A prosthetic hand's metal thumb would soon cut through the soft glove worn over it. A cap on the thumb's end has to prevent that and fill out the glove.

Datum: a plane across the glove's thumb near its tip.

- The glove's inside is a squarish oval (exponent 2.3), 19.4 × 16.2 mm at the datum and 22.8 × 19.8 mm at 20.5 mm below it. Its round end rises 7.9 mm above the datum.
- The metal thumb is a block 20 mm wide and about 8 mm deep, with its rubber pad.
- The cap must stay on when the glove is pulled off, without glue on the thumb.
- It should reach at least 20 mm below the datum, and no more than 25.
- It bends and rubs at every grip, against skin-safe silicone.
- 200 a year.

Silicone suits the glove it rubs on and stretches enough to hold itself, so the cap is pressed in silicone between a cavity and a core, and stripped off.

Its outside repeats the glove's inside, 0.1 mm larger all round. By itself that would stretch the glove only slightly, but the metal block spreads the cap to about 65 mm round at the datum, against 57.5 inside the glove. The worn glove is thus stretched by about 13% there, which silicone bears easily, and does not wrinkle at the tip.

The wall is 1.6 mm everywhere, which cures evenly and keeps the thumb's corners off the glove. That leaves an inside of 16.4 × 13.2 mm at the datum. The metal block is wider, and its girth of about 56 mm stretches the cap by about a sixth there, less toward the open end, where it goes on easily. This grip replaces glue.

It ends square, 22 mm below the datum.

The model, in CadQuery:

```python
"""Thumb cap. Is stretched over the thumb, and keeps its edges from the glove"""

import math
import cadquery as cq

GLOVE_WALL = 1.1
LINER_WALL = 1.5
LINER_STRETCH = 0.1
DIGIT_FULLNESS = 2.3
GLOVE_THUMB = [(14, -10, 92, 12, 10), (18, -18, 111, 21.5, 17), (20.5, -27, 130, 19, 14.5), (25.5, -34, 146, 12.5, 11), (27, -41.5, 165, 10.8, 9.2)]


def polar(r, angle, about=(0, 0)):
    return (about[0] + r * math.cos(math.radians(angle)), about[1] + r * math.sin(math.radians(angle)))


def eased(rows, count):
    """So many rows at even steps, on curves that pass through the given ones."""
    steps = [math.dist(a, b) for a, b in zip(rows, rows[1:])]
    rates = [[(v - u) / step for u, v in zip(a, b)] for a, b, step in zip(rows, rows[1:], steps)]
    slopes = [rates[0], *([(p * k + q * h) / (h + k) for p, q in zip(a, b)] for a, b, h, k in zip(rates, rates[1:], steps, steps[1:])), rates[-1]]
    for n in range(count):
        run, k = n * sum(steps) / (count - 1), 0
        while k < len(steps) - 1 and run > steps[k]:
            run, k = run - steps[k], k + 1
        t = run / steps[k]
        yield [(1 - t) ** 2 * ((1 + 2 * t) * a + run * p) + t * t * ((3 - 2 * t) * b + (run - steps[k]) * q) for a, b, p, q in zip(rows[k], rows[k + 1], slopes[k], slopes[k + 1])]


def digit_planes(rows):
    """A plane square to the digit at each of its rows."""
    spots = [cq.Vector(*row[:3]) for row in rows]
    heads = [(b - a).normalized() for a, b in zip(spots, spots[1:])]
    ways = [(a + b).normalized() for a, b in zip([heads[0], *heads], [*heads, heads[-1]])]
    return [cq.Plane(spot, cq.Vector(1, 0, 0) - way * way.x, way) for spot, way in zip(spots, ways)]


def oval(plane, half_x, half_y, fullness):
    bulge = lambda v: math.copysign(abs(v) ** (2 / fullness), v)
    points = [plane.toWorldCoords((half_x * bulge(x), half_y * bulge(y))) for x, y in (polar(1, 90 + 30 * k) for k in range(12))]
    return cq.Wire.assembleEdges([cq.Edge.makeSpline(points, periodic=True, parameters=list(range(13)))])


def digit(rows, wall):
    """A round-ended finger or thumb, less the wall; rows: (x, y, z, half width, half depth)."""
    end, rows = digit_planes(rows)[-1], [(*spot, a - wall, b - wall) for *spot, a, b in rows]
    wide, deep = rows[-1][3:]
    tip = [(*(end.origin + end.zDir * (deep * rise)).toTuple(), wide * part, deep * part) for part, rise in (polar(1, angle) for angle in (20, 40, 60, 76))]
    rows = list(eased(rows + tip, 26))
    return cq.Solid.makeLoft([oval(plane, a, b, DIGIT_FULLNESS) for plane, (*_, a, b) in zip(digit_planes(rows), rows)])


LINER_SKINS = (GLOVE_WALL - LINER_STRETCH, GLOVE_WALL + LINER_WALL)  # how far the cap's outer and inner faces lie under the glove's outside
THUMB_CAP_PLACE = digit_planes(GLOVE_THUMB)[-1].location
THUMB_CAP_FOOT = -22


def thumb_cap_skin(wall):
    return cq.Workplane(obj=digit(GLOVE_THUMB, wall).moved(THUMB_CAP_PLACE.inverse))


result = (
    cq.Workplane("XY", origin=(0, 0, THUMB_CAP_FOOT))
    .box(100, 100, 100, centered=(True, True, False))
    .intersect(thumb_cap_skin(LINER_SKINS[0]))
    .cut(thumb_cap_skin(LINER_SKINS[1]))
)
```
